- Shields the rocking joint at the nose of a robotic mower from grass and knocks, and hides it.
- Datum: the joint's axis, and the front face of the bracket behind it. The bracket is 175 mm wide and reaches from 28 mm below the axis to 37 mm above.
- Four M6 bolts with 12 mm washers already pass through the bracket at x ±77, 18 mm below and 20 mm above the axis.
- To be enclosed: two fixed bars reaching x ±60 and 50 mm forward; a 60 mm washer and bolt head on the axis, ending 64.6 mm forward.
- The beam below rocks, and at x ±65 its top rises to 32 mm below the axis.
- The body shell's inner face is 75 mm forward.
- Rain and hosing; 500 a year.

A single strip of 1.52 mm steel does this: laser cut, bent into a hat and powder coated. At 500 a year it needs no tool.

Its flanges lie on the bracket and share the four existing bolts through 6.6 mm holes, so it adds no screws. They match the bracket's 175 mm width and 65 mm height, with 5 mm corners.

The hat is 130 mm wide, which leaves 3.5 mm beside the fixed bars and room for the bolts' washers outside. Its front stands 68.5 mm from the bracket. That clears the bolt head by 2.3 mm inside and the shell by over 6 mm outside. The two front corners are rolled to 25 mm inside, and still pass the bars' ends by 2 mm.

Top and bottom stay open. The lower edge is 28 mm below the axis, 4 mm above the beam at full rock. The washer reaches 30 mm below the axis, so its lowest 2 mm is not enclosed, as the brief wants: the beam shields it from underneath, but it is open to the front. A cover 2 mm deeper would leave only 2 mm over the rocking beam, so the washer must shrink to 55 mm. Its edge then lies 0.5 mm inside the cover's, and it still overlaps the 42 mm bush flange that it holds by 6.5 mm all round.

The model, in CadQuery:

```python
"""Centre cover. The origin lies on the ground under the middle of the mower's rear axle, and -y is forward.

The joint's axis is at x = 0, z = 263, and the bracket's front face at y = -582.53.
"""

import cadquery as cq

T_THIN = 1.52
T_HEAVY = 9.53
CLEAR = {3: 3.4, 4: 4.5, 5: 5.5, 6: 6.6, 8: 9, 12: 12.5}  # clearance holes
BRACKET_Y, BRACKET_W, BRACKET_Z, BRACKET_R = -573, 175, (235, 300), 5
BRACKET_BOLTS = [(x, z) for x in (-77, 77) for z in (245, 283)]
COVER_W, COVER_FRONT, COVER_R = 130, -651, 25

BRACKET_FACE = BRACKET_Y - T_HEAVY

half = COVER_W / 2 - T_THIN
bend_x = half - COVER_R  # centre of the front bend
bend_y = COVER_FRONT + T_THIN + COVER_R
flange_x = COVER_W / 2 + T_THIN  # centre of the flange's bend
flange_y = BRACKET_FACE - 2 * T_THIN

cover = (
    cq.Workplane("XY", origin=(0, 0, BRACKET_Z[0]))
    .moveTo(0, COVER_FRONT)
    .lineTo(bend_x, COVER_FRONT)
    .tangentArcPoint((COVER_W / 2, bend_y), relative=False)
    .lineTo(COVER_W / 2, flange_y)
    .tangentArcPoint((flange_x, BRACKET_FACE - T_THIN), relative=False)
    .lineTo(BRACKET_W / 2, BRACKET_FACE - T_THIN)
    .lineTo(BRACKET_W / 2, BRACKET_FACE)
    .lineTo(flange_x, BRACKET_FACE)
    .tangentArcPoint((half, flange_y), relative=False)
    .lineTo(half, bend_y)
    .tangentArcPoint((bend_x, COVER_FRONT + T_THIN), relative=False)
    .lineTo(0, COVER_FRONT + T_THIN)
    .close()
    .extrude(BRACKET_Z[1] - BRACKET_Z[0])
    .faces(">X")
    .edges("|Y")
    .fillet(BRACKET_R)
    .mirror("YZ", union=True)
)

holes = (
    cq.Workplane("XZ", origin=(0, BRACKET_FACE, 0))
    .pushPoints(BRACKET_BOLTS)
    .circle(CLEAR[6] / 2)
    .extrude(2 * T_THIN, both=True)
)

result = cover.cut(holes)
```
